- Grips a 6 mm stainless rod inside the clutch of a hi-hat, by pulling it sideways against the clutch's bore.
- Datum: the rod's axis, which crosses the bolt squarely.
- Pocket in the clutch: 8.2 mm along the rod, 11.2 mm wide, open at the back where the clutch's surface is 10 mm from the datum. It ends 6.5 mm in front of it.
- From there a 6.6 mm hole leads to a flat 8.5 mm in front. Then come a 1.5 mm PTFE-faced steel washer, which lets the fingers pull harder than a plain one, and an M6 wing nut, 10.5 mm high.
- The rod must hold at 370 N with finger-tightening. At a friction of 0.15 on two faces, that takes 370 / 0.3 = 1,230 N of pull.
- The rod is pushed in blind from either end.
- Sweat.
- Need: 400 a year.

The bolt must pull with 1,230 N, not turn with the wing nut, and let the rod in without fiddling.

I turn it from stainless steel 303 and mill the head to 8 x 11 mm. In its pocket that flat head can't turn, so one hand tightens the nut. The head ends 5.5 mm in front of the rod, which leaves 1 mm to draw up, and 10 mm behind it, level with the clutch's surface.

The rod's hole is 6.2 mm, countersunk to 8 mm from both sides, so a rod that arrives slightly off still finds its way. Beside the hole 2.4 mm of metal remains on each side.

The M6 thread reaches 30 mm from the rod, 9.5 mm past the tightened wing nut, so the nut can be opened well without coming off. The weakest section is the 4.5 mm relief behind the thread. Firm finger-tightening pulls with about 1,500 N: 1,500 / 15.9 = 94 MPa.

CAD program (OpenSCAD, mm):

```openscad
// Eye bolt.

$fn = 96;

PLAY = 0.2;
EDGE = 0.5;
PITCH = 1;
ROD_D = 6;
EYE_D = 12;
EYE_HEAD = [-10, 5.5];
EYE_TIP = 30;
EYE_THREAD_D = 6;
// the flat head can't turn in its pocket, and its mouths lead the rod in
EYE_W = 11;
EYE_T = 8;
EYE_ROUND = 3;
EYE_MOUTH = 8;
eps = 0.01;

// A round boss with its lower edge filleted.
module boss(d, z0, z1, round) {
    rotate_extrude()
        hull() {
            translate([0, z0]) square([d / 2 - round, z1 - z0]);
            translate([0, z0 + round]) square([d / 2, z1 - z0 - round]);
            translate([d / 2 - round, z0 + round]) circle(r = round);
        }
}

// A threaded end with its lead-in and a relief of two pitches.
module threaded(d, tip, shoulder) {
    start = shoulder + 2 * PITCH;
    relief_r = (d - 1.5 * PITCH) / 2;
    lead = 0.75 * PITCH;
    rotate_extrude()
        polygon([
            [0, shoulder - eps],
            [relief_r, shoulder - eps],
            [relief_r, start],
            [d / 2, start],
            [d / 2, tip - lead],
            [d / 2 - lead, tip],
            [0, tip]
        ]);
}

module eye_outline() {
    linear_extrude(height = 2 * EYE_TIP, center = true)
        offset(r = EYE_ROUND)
            square([EYE_T - 2 * EYE_ROUND, EYE_W - 2 * EYE_ROUND], center = true);
}

module eye_blank() {
    intersection() {
        boss(EYE_D, EYE_HEAD[0], EYE_HEAD[1], EYE_ROUND - EDGE);
        eye_outline();
    }
    threaded(EYE_THREAD_D, EYE_TIP, EYE_HEAD[1]);
}

// The rod's hole along x, with a 90 degree mouth at each end.
module rod_hole() {
    rotate([0, 90, 0]) {
        cylinder(d = ROD_D + PLAY, h = EYE_T + 2 * eps, center = true);
        for (side = [0, 1])
            mirror([0, 0, side])
                translate([0, 0, EYE_T / 2 - EYE_MOUTH / 4])
                    cylinder(r1 = EYE_MOUTH / 4, r2 = EYE_MOUTH / 2 + eps, h = EYE_MOUTH / 4 + eps);
    }
}

difference() {
    eye_blank();
    rod_hole();
}
```
